Inside the shin of an artificial leg, under the knee, one block takes the blow when the knee straightens. Distances are from the knee axis. The shin's round front has an inner radius of 33.2 mm about a line 12.7 mm ahead, two ledges 32 mm down that offer about 50 mm² each, and two screw holes in its front, 14 and 25 mm down. The straight knee lands 5 mm below the axis, centred 31 mm ahead, with 100 N·m; the folded knee stops on an upright plane 18 mm ahead. Each landing needs a 3 mm pad. The block also carries a sensor board on its back, on two screws 20 mm apart and 19 mm down, and an electronics case beneath, on two screws 11 mm apart and 32 mm ahead that slant 20° forward from upright. It is needed 300 times a year.

The pads fix two faces: the top lies 8 mm below the axis and the flat back 21 mm ahead of it. The underside stands on the ledges at 32 mm, which makes the block 24 mm high. Its front is an arc of 33.12 mm radius, so it drops into the shin with 0.08 mm to spare and cannot shift sideways.

The load is 100 / 0.031 = 3.2 kN. On the two ledges that is 32 MPa, and bending across the block stays near 9 MPa. Soft 6061 is ample, and it mills easily from a solid block in the few directions needed.

The ledges carry the load, so two M3 screws through the shin's front only hold the block down. Two M2 threads in the back take the sensor board. Two slanting M3 threads below take the case, so that a straight driver can reach its screws past the rim.

The model, in CadQuery:

```python
"""Stop bridge."""

import math
import cadquery as cq

FORE = (1, 0, 0)
AFT = (-1, 0, 0)
SIDES = (-1, 1)


def aim(at, way):
    """A place at `at` whose z points along `way`."""
    return cq.Location(cq.Plane(origin=at, normal=way))


def drilling(at, way, d, depth, pitch, thread):
    """A hole from `at` along `way`, tapped with `pitch` over `thread`."""
    core, r = (d - pitch) / 2, d / 2
    points = [(0, 0), (r, 0), (r, thread), (core, thread), (core, depth), (0, depth + 0.6 * core)]
    hole = cq.Workplane("XZ").polyline(points).close().revolve(360, (0, 0), (0, 1))
    return hole.val().moved(aim(at, way))


def polar(start, length, angle):
    return start[0] + length * math.cos(math.radians(angle)), start[1] + length * math.sin(math.radians(angle))


def xz(point, y=0):
    return point[0], y, point[1]


LEAD_IN = 0.3
STOP_THICK = 3
FRAME_WALL = 2.5
FRONT_CENTRE = 12.7
FRONT_R = 35.7
HUB_R = 18
NOSE_UNDER = -5
BRIDGE_BACK, BRIDGE_TOP, BRIDGE_BOTTOM = HUB_R + STOP_THICK, NOSE_UNDER - STOP_THICK, -32
BRIDGE_R = FRONT_R - FRAME_WALL - 0.08
BRIDGE_SCREW_Z = (-14, -25)
BRIDGE_THREADS = [drilling((FRONT_CENTRE + BRIDGE_R, 0, z), AFT, 3, 9, pitch=0.5, thread=7) for z in BRIDGE_SCREW_Z]
SENSOR_Z = -18
SENSOR_HOLES = [(s * 10, -1) for s in SIDES]
SENSOR_THREADS = [drilling((BRIDGE_BACK, -x, SENSOR_Z + y), FORE, 2, 7.5, pitch=0.4, thread=6) for x, y in SENSOR_HOLES]
TRAY_SCREW_WAY = xz(polar((0, 0), 1, 70))
TRAY_THREADS = [drilling((32, s * 5.5, BRIDGE_BOTTOM - 1), TRAY_SCREW_WAY, 3, 10, pitch=0.5, thread=8) for s in SIDES]

half = math.sqrt(BRIDGE_R**2 - (BRIDGE_BACK - FRONT_CENTRE) ** 2)
bridge = (
    cq.Workplane("XY", origin=(0, 0, BRIDGE_BOTTOM))
    .moveTo(BRIDGE_BACK, -half)
    .threePointArc((FRONT_CENTRE + BRIDGE_R, 0), (BRIDGE_BACK, half))
    .close()
    .extrude(BRIDGE_TOP - BRIDGE_BOTTOM)
    .faces("|Z")
    .edges()
    .chamfer(LEAD_IN)
)
for hole in BRIDGE_THREADS + SENSOR_THREADS + TRAY_THREADS:
    bridge = bridge.cut(hole)

result = bridge
```
